Design the half of a wing lock that reaches across the seam between a drone's body and its removable wing. Datum: seam at y = 0, underside of the mating block at z = 0, screw on x = 0; all in mm.

- Near rib, y = -5.5 to -1.5: the piece is fixed behind it by two M3 x 10 screws from the seam side, at x = ±11.5, z = -3.5.
- Far rib, y = 1.5 to 5.5: the piece passes through as the wing slides on. Both ribs' windows are cut to suit.
- Block, above z = 0, from y = 5.5 to 17.5 and 8 high: an M5 x 16 screw comes down through it at y = 11.
- The screw is undone at every outing, so its thread must last and be renewable.
- Load: 110 N up or down at the screw.
- Room: 15 behind the seam, 25 beyond it.
- 400 a year.

The thread sets the size, not the load. An M5 thread in aluminium would wear with use, so the tongue takes a steel bush, M5 inside and M8 outside. Around its 8 mm hole a 12 mm wide tongue keeps 2 mm each side, and 7 mm of thickness holds the 6.5 mm bush.

It is milled from 6061-T6. A flange 32 x 6 mm sits behind the near rib with the two tapped M3 holes, so a pull on the wing presses the flange against the wood. Round reliefs of 2.2 mm radius in the inner corners let the cutter finish and the flange sit flat. They narrow the tongue to 7.6 mm; there 110 N x 14.3 mm on 62 mm³ gives 25 MPa, a small part of the alloy's strength.

The nose ends 19 mm past the seam, with 4 mm corner radii and 1.5 mm chamfers that lead it into the far window. Anodising protects it; the threads are masked.

CAD program (CadQuery, mm):

```python
"""Lock tongue. The seam lies at y = 0; the flange sits behind one rib, and the tongue reaches through both."""

import cadquery as cq

THICK_PLY = 4
FIN_T = 3
RIB_BACK = FIN_T / 2 + THICK_PLY  # from the seam to a root rib's hidden face
LOCK_PIN_OFFSET = 11
LOCK_W = 32
LOCK_SCREW_PITCH = 23
TONGUE_W, TONGUE_T, TONGUE_FLANGE, TONGUE_NOSE, TONGUE_CHAMFER, TONGUE_BUSH_D = 12, 7, 6, 19, 1.5, 8

tongue = (
    cq.Workplane("XY")
    .moveTo(-LOCK_W / 2, -RIB_BACK - TONGUE_FLANGE)
    .lineTo(LOCK_W / 2, -RIB_BACK - TONGUE_FLANGE)
    .lineTo(LOCK_W / 2, -RIB_BACK)
    .lineTo(TONGUE_W / 2, -RIB_BACK)
    .threePointArc((TONGUE_W / 2 - 2.2, 2.2 - RIB_BACK), (TONGUE_W / 2, 4.4 - RIB_BACK))  # cutter reliefs
    .lineTo(TONGUE_W / 2, TONGUE_NOSE)
    .lineTo(-TONGUE_W / 2, TONGUE_NOSE)
    .lineTo(-TONGUE_W / 2, 4.4 - RIB_BACK)
    .threePointArc((-TONGUE_W / 2 + 2.2, 2.2 - RIB_BACK), (-TONGUE_W / 2, -RIB_BACK))
    .lineTo(-LOCK_W / 2, -RIB_BACK)
    .close()
    .extrude(-TONGUE_T)
    .edges("|Z and >Y")
    .fillet(4)
    .edges("|Z and (<X or >X)")
    .fillet(1)
)

lead_in = (
    cq.Workplane("YZ")
    .pushPoints([(TONGUE_NOSE, 0), (TONGUE_NOSE, -TONGUE_T)])
    .polygon(4, 2 * TONGUE_CHAMFER)
    .extrude(TONGUE_W, both=True)
)

result = (
    tongue.cut(lead_in)
    .copyWorkplane(cq.Workplane("XY"))
    .pushPoints([(0, LOCK_PIN_OFFSET)])
    .hole(TONGUE_BUSH_D)
    .copyWorkplane(cq.Workplane("XZ", origin=(0, -RIB_BACK - TONGUE_FLANGE, -TONGUE_T / 2)))
    .pushPoints([(i * LOCK_SCREW_PITCH / 2, 0) for i in (-1, 1)])
    .hole(3)
)
```
